Rain must not creep under the plastic canopy of a survey drone where it stands on the flat top plate. Design the seal between them.

- The plate's edge, from the body centre (x, y, corner radius in mm; mirror in x): (0, 175, 20), (38, 165.5, 100), (64, 155.5, 35), (134.5, 85, 15), (118, 0, 160), (134.5, -85, 15), (63, -156.5, 35), (32, -160, 100).
- The canopy's rim is 2.2 mm wide and runs 1 mm inside that edge.
- When screwed down, the rim stands 2 mm above the plate.
- Brackets inside the canopy begin 4.7 mm from the edge at the four corner faces.
- The canopy comes off for service, and the seal must stay on the plate.
- Quantity: 300 a year.

The gap is 2 mm, so I use closed-cell foam 3 mm thick. The rim squeezes it by a third, which takes up unevenness in a plastic edge without needing much screw force.

The strip is 4 mm wide and follows the plate's edge. The rim lies from 1 to 3.2 mm inside that edge, so foam shows 1 mm outside it and 0.8 mm inside. A wider strip would soon meet the brackets, which begin at 4.7 mm.

I make it as one closed ring, because a joint would be a place for water to enter. Self-adhesive sheet keeps it on the plate when the canopy is lifted. Laser cutting follows the outline directly and needs no die at 300 a year.

CAD program (build123d, mm):

```python
"""Canopy gasket."""

import math
from build123d import *

OUTLINE = [(0, 175, 20), (38, 165.5, 100), (64, 155.5, 35), (134.5, 85, 15), (118, 0, 160), (134.5, -85, 15), (63, -156.5, 35), (32, -160, 100)]  # right half: x, y, corner radius
CORNER_R = (OUTLINE[3][0] + OUTLINE[3][1]) / math.sqrt(2)  # from the body centre to the four corner faces
GASKET_W = 4
GASKET_T = 3


def rounded(corners):
    """A face through corners (x, y, radius), each rounded."""
    arcs = []
    for a, b, c in zip(corners[-1:] + corners, corners, corners[1:] + corners[:1]):
        p = Vector(b[:2])
        u, v = (Vector(a[:2]) - p).normalized(), (Vector(c[:2]) - p).normalized()
        half = math.radians(u.get_angle(v)) / 2
        arcs.append((p + u * b[2] / math.tan(half), p + (u + v).normalized() * (b[2] / math.sin(half) - b[2]), p + v * b[2] / math.tan(half)))
    edges = [e for arc, after in zip(arcs, arcs[1:] + arcs[:1]) for e in (Edge.make_three_point_arc(*arc), Edge.make_line(arc[2], after[0]))]
    face = Face(Wire(edges))
    return face if face.normal_at().Z > 0 else -face


def both_sides(half):
    return half + [(-x, *rest) for x, *rest in half[::-1] if x]


def plan(inset=0.0, z=0.0):
    """The body's outline, set in all round, at a height."""
    corners, moved = both_sides(OUTLINE), []
    for a, b, c in zip(corners[-1:] + corners, corners, corners[1:] + corners[:1]):
        u, v = (Vector(b[:2]) - Vector(a[:2])).normalized(), (Vector(c[:2]) - Vector(b[:2])).normalized()
        p = Vector(b[:2]) + Vector(u.Y + v.Y, -u.X - v.X) * (inset / (1 + u.dot(v)))
        moved.append((p.X, p.Y, b[2] * (1 - inset / CORNER_R)))
    return rounded(moved).moved(Pos(0, 0, z))


with BuildPart() as gasket:
    with BuildSketch():
        add(plan())
        add(plan(GASKET_W), mode=Mode.SUBTRACT)
    extrude(amount=GASKET_T)

result = gasket.part
```
